A small drone's battery slides in at the tail, and this door shuts the bay behind it. Positions are in mm from the middle of the hinge axis: x across, y forward, z toward the belly.

1. The hinge seats are 2.2 mm round, in walls that begin at x ±7.36. They are open until the frame's two shells close on them.
2. The bay's mouth ends at y −3.2. It is 27.3 wide and reaches from the frame at z −5 to z −16.8.
3. The bay's cheeks carry catches on their outer sides, out to x ±14.8, at y 6.5, down to z −16.5. Their front faces slant at 45°.
4. The belly's face lies at z 5. Between the hinge's walls it is notched forward to y 5.3. The canopy's rim passes below the door at z −19.5, with a notch about 15 wide in the middle for the finger.
5. One finger at the lower edge opens it, with less than 10 N and no tool. It then swings out of the pack's way, about 180°.
6. It survives hundreds of openings and a 1 m fall. 50,000 a year.

Fingers that flex hundreds of times suit PP, and one injection moulding can hold plate, hinge and latches together.

The plate is about 1.1 mm thick, but only 0.8 to 0.9 mm in the middle 15 mm, where its back is recessed. It is 32.4 mm wide, so it covers the mouth and leaves room for a latch finger outside each cheek. The fingers are 1.2 mm thick and run forward to the catches. Their hooks are slanted at 45° like the catches, so a pull on the lower edge cams them outward and nobody has to lift them. The opening force still has to be tested.

The hinge is a knuckle 14 mm wide with a 2 mm pin at each end. The pins are moulded on and drop into the open seats before the shells close, so no separate axle is needed.

The knuckle is hollow: a recess in the door's back lets the mould's core rise into it and keeps the walls even. Two gussets stiffen the neck where the knuckle joins the plate, because the pull to open the door bends it there.

CAD program (FreeCAD, mm):

```python
"""Battery door. Its origin lies on the hinge."""

import math
import FreeCAD as App
import Part
from FreeCAD import Vector

WALL = 0.72
RIB_DRAFT = 0.6
SEAM = 34
BELLY = 39
HINGE_Y = -46
HINGE_PIN_D = 2
NOTCH_HALF = 7.3
DOOR_Y, DOOR_HALF, DOOR_FOOT, DOOR_LINE, DOOR_SHOULDER, KNUCKLE_Y = -50.3, 16.2, 16, 22, 28.5, -42.6
CATCH_Y, CATCH_X, LATCH_Z = -39.5, 14.8, (17.5, DOOR_LINE)
HOOK_X, HOOK_ANGLE = 13.8, 45               # 0.85 of overlap after draft; the pull that opens it is still to be tested


def slope(degrees):
    return math.tan(math.radians(degrees))


def mirrored(half):
    """A whole outline from its +x half."""
    return [*half, *((-x, y) for x, y in reversed(half))]


def inset(points, by):
    """The outline moved inward by that much, with sharp corners."""
    turn = math.copysign(1, sum(a[0] * b[1] - a[1] * b[0] for a, b in zip(points, points[1:] + points[:1])))
    moved = []
    for before, here, after in zip(points[-1:] + points[:-1], points, points[1:] + points[:1]):
        a, b = (Vector(p[1] - q[1], q[0] - p[0], 0).normalize() * turn for p, q in ((before, here), (here, after)))
        shift = (a + b) * (by / (1 + a.dot(b)))
        moved.append((here[0] + shift.x, here[1] + shift.y))
    return moved


def polygon(corners):
    """A flat face from its corners."""
    return Part.Face(Part.makePolygon([*corners, corners[0]]))


def stacked(levels):
    """A loft with flat facets through parallel outlines at their heights: [(z, points), ...]."""
    rings = [[Vector(x, y, z) for x, y in points] for z, points in levels]
    facets = [(a[k - 1], a[k], b[k], b[k - 1]) for a, b in zip(rings, rings[1:]) for k in range(len(a))]
    return Part.Solid(Part.Shell([polygon(corners) for corners in (rings[0], *facets, rings[-1])]))


def rib(x0, x1, y0, y1, root, tip, draft=RIB_DRAFT):
    """A block that narrows by its draft from the height root to the height tip."""
    corners = [(x0, y0), (x1, y0), (x1, y1), (x0, y1)]
    return stacked([(root, corners), (tip, inset(corners, abs(tip - root) * slope(draft)))])


def under_knuckle():
    """The recess in the door's back, through which the core reaches the knuckle."""
    return rib(-NOTCH_HALF - 0.1, NOTCH_HALF + 0.1, DOOR_Y - HINGE_Y + 0.82, 6, DOOR_FOOT - SEAM - 0.1, -1.6)


face, knuckle = DOOR_Y - HINGE_Y, NOTCH_HALF - 0.3
top, shoulder, line, foot = (z - SEAM for z in (BELLY, DOOR_SHOULDER, DOOR_LINE, DOOR_FOOT))
lean = slope(RIB_DRAFT)
side = DOOR_HALF - 1.3
plan = mirrored([(DOOR_HALF - 1, face), (DOOR_HALF, face + 1), (DOOR_HALF, -0.5), (side - 0.1, -0.5), (side - 0.1, face + 1.5), (side - 0.5, face + 1.1)])

door = stacked([(foot, inset(plan, (line - foot) * lean)), (line - 0.3, plan), (line, inset(plan, 0.2)), (line + 0.3, plan), (shoulder, inset(plan, (shoulder - line) * lean))])
door = door.fuse(rib(-knuckle, knuckle, face + 0.06, face + 1.06, shoulder - 0.5, top - 0.5))
profile = [(face + 0.11, -1.6), (0.8, -1.6), (KNUCKLE_Y - HINGE_Y, top - 2.5), (KNUCKLE_Y - HINGE_Y, top), (face + 0.6, top), (face + 0.18, top - 0.4)]
neck = polygon([Vector(-knuckle + 0.05, y, z) for y, z in profile]).extrude(Vector(2 * (knuckle - 0.05), 0, 0))
door = door.fuse(neck).removeSplitter()
door = door.cut(rib(-knuckle + 1.3, knuckle - 1.3, face + 1.0, 6, -2, top - WALL))
door = door.cut(under_knuckle())

for way in (1, -1):
    gusset = lambda x0, x1, y: [(way * x0, face + 0.6), (way * x1, face + 0.6), (way * x1, y), (way * x0, y)]     # stiffens the neck
    door = door.fuse(stacked([(-1.5, gusset(knuckle - 1.3, knuckle - 0.05, 0.7)), (line - 1, gusset(knuckle - 1.15, knuckle - 0.2, face + 1.6))]))

    out = Vector(way, 0, 0)
    pin = Part.makeCylinder(HINGE_PIN_D / 2, 2.2, out * (knuckle - 0.5), out)
    pin_end = Part.makeCone(HINGE_PIN_D / 2, HINGE_PIN_D / 2 - 0.3, 0.3, out * (knuckle + 1.7), out)
    door = door.fuse(pin.fuse(pin_end))

    hook = lambda x: (x, CATCH_Y - HINGE_Y + (CATCH_X - x) / slope(HOOK_ANGLE))     # latch finger
    tip = hook(HOOK_X)[1]
    finger = [(side, -1), (DOOR_HALF - 0.1, -1), (DOOR_HALF - 0.1, tip + 2.4), (side + 0.3, tip + 2.4), (HOOK_X, tip + 0.4), hook(HOOK_X), hook(side)]
    finger = [(way * x, y) for x, y in finger]
    door = door.fuse(stacked([(LATCH_Z[0] - SEAM, inset(finger, 0.05)), (line - 0.3, finger)]))

result = door.removeSplitter()
Part.show(result)
```
